- The rotating carrier of a holding brake. A lining ring is bonded to each side, and the pair is squeezed between two steel faces.
- Linings: 38 mm outside, 31 mm bore, 1 mm thick each. They must be bonded concentric; the disc is then ground to 5 mm over both linings, which takes off the thickness of the glue.
- Datum: the front steel face. The rear steel face is 5 mm behind it when the brake is closed.
- Drive: a hexagonal hub on the shaft, 17.92 mm across flats, full up to 3.1 mm behind the datum. The disc must slide on it, with less than 1 degree of play.
- Three posts stand round the disc, their inner edges 19.6 mm from the axis.
- Torque is 1.3 Nm at standstill; released, the disc turns at 4,000 rpm.
- Surroundings are dry, with some lining dust. 600 a year.

Two 1 mm linings in a 5 mm space leave 3 mm for the carrier. Its 38 mm diameter matches the linings and clears the posts by 0.6 mm.

Each side has a pilot of 30.96 mm, 0.5 mm high, that centres its lining. It stays 0.5 mm below the friction face, so it can't touch the steel. The front pilot also lengthens the drive: the hub's full hexagon covers 2.6 mm of the disc instead of 2.1 mm.

The hexagon is 18 mm across flats, 0.08 mm over the hub. It slides freely and turns about 0.9 degrees between its stops. At 1.3 Nm each corner presses with roughly 1,300 / (6 x 5.2) = 42 N on that short length, so I choose 7075-T6 over a softer aluminium. It also keeps the spinning mass low.

The blank is turned from bar and the hexagon broached through.

CAD program (CadQuery, mm):

```python
"""Friction disc. The carrier of both linings, with a pilot for each.

z = 0 is the carrier's front face, 1 mm behind the front steel face; z runs rearward.
"""

import math

import cadquery as cq

LEAD_IN = 0.3
GLUE = 0.02
CARRIER_T = 3
FRICTION_D = 38
FRICTION_BORE = 31
LINING_PILOT = 0.5
FRICTION_AF = 18


# Both pilots are the ends of one cylinder through the carrier, with a lead-in at each tip.
pilots = (
    cq.Workplane("XY", origin=(0, 0, -LINING_PILOT))
    .circle(FRICTION_BORE / 2 - GLUE)
    .extrude(CARRIER_T + 2 * LINING_PILOT)
    .faces("|Z")
    .edges()
    .chamfer(LEAD_IN)
)

# The hexagon has corners on the Y axis and flats across X.
corner_r = FRICTION_AF / 2 / math.cos(math.radians(30))
corners = [
    (corner_r * math.cos(math.radians(a)), corner_r * math.sin(math.radians(a)))
    for a in range(30, 390, 60)
]
hexagon = cq.Workplane("XY").polyline(corners).close().extrude(2 * CARRIER_T, both=True)

disc = (
    cq.Workplane("XY")
    .circle(FRICTION_D / 2)
    .extrude(CARRIER_T)
    .union(pilots)
    .cut(hexagon)
)

result = disc
```
